A rotor drum with a toothed belt turns at 2,600 rpm on a fixed axle, which stands on a 38.1 mm aluminium plate and slides along a 21 mm wide slot in it to tension the belt. From the plate's top face, the axle carries two 6207 bearings (35 x 72 x 17 mm) whose lower faces are 26.9 and 104.9 mm up, with a loose spacer between them; the drum's underside turns 11.9 mm up, an M8 screw from the plate's end pulls the axle along the slot 16 mm below the face, and 40 mm is free beneath the plate. Each nut on the axle has a steel washer, 50 mm wide and 4.76 mm thick. The belt pulls with 2.8 kN when cold, and harder when hot, at 64 mm up and the rotor lifts with 2.45 kN, outdoors; four are needed a year.

Lift tries to pull the axle out while the belt bends it, so it is one piece of 42CrMo4, turned from bar, with an M20 thread at each end. The lower nut clamps it to the plate. The upper one holds the bearings down and takes the lift, but only through its washer: 34.6 mm over its corners, the bare nut would slip into the 35 mm bore and hold nothing. At the lower bearing's shoulder the belt's 2.8 kN × 37 mm = 104 N m makes 25 MPa in the 35 mm journal. Hot, the aluminium plate and drum grow more than the belt's steel cords and raise its pull, but even three times the pull would make only 74 MPa.

A 68 mm flange, 8 mm thick, bridges the slot and stays under the turning drum. Below it a 28 mm tenon has two flats, 20.8 mm apart, which slide in the slot and stop the axle turning with its nuts. An M8 cross thread in the tenon takes the draw screw. The belt's pull always comes from one side, so the inner rings don't creep, and the journal is 34.96 mm: the bearings slide on by hand.

The part in CadQuery (millimetres):

```python
"""Drum axle. z points up, and the plate's top face lies at z = 2188.1 (DRIVE_TOP)."""

import cadquery as cq

SIDES = (1, -1)
DRIVE_T = 38.1
ENGINE_DECK = 2150
BEARING = (35, 72, 17)
SLIDING_D = 34.96
SHAFT_NUT = 20
TENON_D = 28
TENON_W = 20.8
DRUM_BEARINGS = (2215, 2293)

DRIVE_TOP = ENGINE_DECK + DRIVE_T
AXLE_FOOT, TENON_Z, AXLE_TOP = ENGINE_DECK - 32, DRIVE_TOP - 30, DRUM_BEARINGS[1] + BEARING[2]
DRAW_Z = DRIVE_TOP - 16

thread, low, top = SHAFT_NUT / 2, AXLE_FOOT, AXLE_TOP + 32
profile = [
    (0, low), (thread - 2, low), (thread, low + 2), (thread, TENON_Z),
    (TENON_D / 2, TENON_Z), (TENON_D / 2, DRIVE_TOP),
    (34, DRIVE_TOP), (34, DRIVE_TOP + 8), (22.5, DRIVE_TOP + 8),
    (22.5, DRUM_BEARINGS[0]), (SLIDING_D / 2, DRUM_BEARINGS[0]),
    (SLIDING_D / 2, AXLE_TOP - 2), (SLIDING_D / 2 - 1, AXLE_TOP - 1),
    (thread, AXLE_TOP - 1), (thread, top - 2), (thread - 2, top), (0, top),
]
axle = cq.Workplane("XZ").polyline(profile).close().revolve(360, (0, 0, 0), (0, 1, 0))

# flats that slide in the drive plate's slot
flats = (
    cq.Workplane("XY", origin=(0, 0, TENON_Z))
    .pushPoints([(0, s * (TENON_W + TENON_D) / 2) for s in SIDES])
    .rect(2 * TENON_D, TENON_D)
    .extrude(DRIVE_TOP - TENON_Z)
)
bore = cq.Workplane("YZ", origin=(0, 0, DRAW_Z)).circle(8 / 2).extrude(TENON_D, both=True)

result = axle.cut(flats).cut(bore)
```
